This open-topped box holds the gears that turn a cleaning robot's right side brush. The datum is the floor under the brush axis: x right, y rearward, z up, in mm.

- Output gear, acetal: 24.8 across at z 23.5 to 27, with an 8 mm journal going down to the brush.
- Steel pins, 2 × 18, fixed from z = 20.1 up, at (−8.6, −12.6) and (−15.4, −2.2).
- First pin's gear: 14.7 across at z 32.3 to 35.8, its pinion down to 27.4. Second pin's gear: 19.7 across at z 27.4 to 31.9, its pinion down to 23.5.
- Lid at z = 36.1. Screw heads, 5 across, hang from it at (−14.7, 3.9) and (2.2, −10.3).
- Chassis posts, top at z = 34, for 2.6 mm screws at (18.6, 5) and (−17.8, −22).
- A felt ring seals below, against a face at z = 19.3.
- Toward the front right, a ledge of the chassis leaves a recess of 15.1 radius round the brush axis below z = 28.
- Brush torque 0.08 N·m at peak, 200 rpm.
- 60,000 a year.

The box is bearing and housing in one. PA6 suits both: the acetal journal runs in it without a bush, and it grips the steel pins. It is injection moulded, open at the top, so the gears drop in.

The walls follow the gears at 1.5 mm, which keeps the box inside the ledge's 15.1 mm recess. The floor is 1.7 mm thick. A 12 mm boss under it lengthens the 8.2 mm bearing to 3.9 mm. The gear force of 0.08 N·m / 12 mm = 6.7 N then makes only 0.2 MPa on the journal.

The pins sit in 1.94 mm holes with small bosses beneath. A post round the first pin rises to z = 27.2 and holds its gear at the right level. Two ears, 2.1 mm thick, rest on the chassis posts and end flush with the lid's joint, so one pair of screws can clamp lid, box and chassis.

The model, in CadQuery:

```python
"""Side gearbox right."""

import math
import cadquery as cq

WALL = 2.5
DRAFT = 0.6
CLEAR = 2.9
CASE_WALL = 1.5
STAGES = [(0.5, 11, 28), (0.5, 12, 38), (0.6, 12, 40), (0.7, 12, 36)]
CENTRES = [m * (a + b) / 2 for m, a, b in STAGES]
NARROW = 3.5
PIN_D = 2
HUB_WELL_Z = 15.5
BOX_FOOT_Z, BOX_PIN_Z, BOX_Z, BOX_GEAR_Z, BOX_TOP_Z, BOX_EAR_Z = 19.3, 20.1, 21.5, 23.5, 36.1, 34
BOX_EARS = [(18.6, 5), (-17.8, -22)]
SIDE_MOTOR_SCREWS = 11
SIDE_MOTOR_TURN = 140


def polar(r, angle, centre=(0, 0)):
    return centre[0] + r * math.cos(math.radians(angle)), centre[1] + r * math.sin(math.radians(angle))


def bearing_of(a, b):
    return math.degrees(math.atan2(b[1] - a[1], b[0] - a[0]))


def meeting(a, ra, b, rb, side):
    """The point ra from a and rb from b, left (1) or right (-1) of the line from a to b."""
    d = math.dist(a, b)
    return polar(ra, bearing_of(a, b) + side * math.degrees(math.acos((ra * ra + d * d - rb * rb) / (2 * ra * d))), a)


BOX_SECOND = polar(CENTRES[2], 188)
BOX_FIRST = meeting((0, 0), 15.3, BOX_SECOND, CENTRES[1], 1)
BOX_SHAFTS = [meeting((0, 0), 7, BOX_FIRST, CENTRES[0], -1), BOX_FIRST, BOX_SECOND, (0, 0)]


def level(z):
    return cq.Workplane("XY", origin=(0, 0, z))


def band(a, ra, b, rb, z0, z1):
    """A plate from z0 to z1 in the outline of a taut band round two circles."""
    way = bearing_of(a, b)
    turn = math.degrees(math.acos((ra - rb) / math.dist(a, b)))
    return (
        level(z0)
        .moveTo(*polar(ra, way - turn, a))
        .lineTo(*polar(rb, way - turn, b))
        .threePointArc(polar(rb, way, b), polar(rb, way + turn, b))
        .lineTo(*polar(ra, way + turn, a))
        .threePointArc(polar(ra, way + 180, a), polar(ra, way - turn, a))
        .close()
        .extrude(z1 - z0)
    )


def drafted(r, centre, z0, z1):
    """A round body from z0 to z1 that has radius r at z0 and leans in by the draft angle on the way."""
    height = abs(z1 - z0)
    return cq.Solid.makeCone(
        r,
        r - height * math.tan(math.radians(DRAFT)),
        height,
        cq.Vector(centre[0], centre[1], z0),
        cq.Vector(0, 0, 1 if z1 > z0 else -1),
    )


def gear_room(stage):
    """Radius of the room that a stage's wheel turns in."""
    return STAGES[stage][0] * (STAGES[stage][2] / 2 + 1) + 0.7


def motor_screws(pitch_r, angle, centre=(0, 0)):
    return [polar(pitch_r, angle + a, centre) for a in (0, 180)]


def box_plan(z0, z1, more=0):
    discs = [(gear_room(k) + more, at) for k, at in enumerate(BOX_SHAFTS[1:])]
    discs += [(3 + more, at) for at in motor_screws(SIDE_MOTOR_SCREWS, SIDE_MOTOR_TURN, BOX_SHAFTS[0])]
    first, *others = [drafted(r, at, z0, z1) for r, at in discs]
    return cq.Workplane(obj=first.fuse(*others).clean())


def make_side_gearbox_right():
    floor = BOX_GEAR_Z - 0.3
    box = box_plan(BOX_TOP_Z, BOX_Z, CASE_WALL)
    for ear, shaft in zip(BOX_EARS, ((0, 0), BOX_FIRST)):
        box = box.union(band(ear, 3.4, shaft, 5, BOX_EAR_Z, BOX_TOP_Z))
    box = box.union(level(BOX_FOOT_Z).circle(6).extrude(BOX_Z - BOX_FOOT_Z))
    box = box.union(level(BOX_FOOT_Z).pushPoints(BOX_SHAFTS[1:3]).circle(2.6).extrude(BOX_Z - BOX_FOOT_Z))
    box = box.cut(box_plan(BOX_TOP_Z, floor))
    box = box.union(cq.Workplane(obj=drafted(2.3, BOX_FIRST, floor, BOX_GEAR_Z + NARROW + 0.2)))
    box = box.cut(cq.Workplane(obj=drafted(8.2 / 2, (0, 0), floor, HUB_WELL_Z + WALL)))
    box = box.cut(
        level(BOX_PIN_Z).pushPoints(BOX_SHAFTS[1:3]).circle((PIN_D - 0.06) / 2).extrude(BOX_GEAR_Z + 4 - BOX_PIN_Z)
    )
    return box.cut(level(BOX_EAR_Z).pushPoints(BOX_EARS).circle(CLEAR / 2).extrude(BOX_TOP_Z - BOX_EAR_Z))


result = make_side_gearbox_right()
```
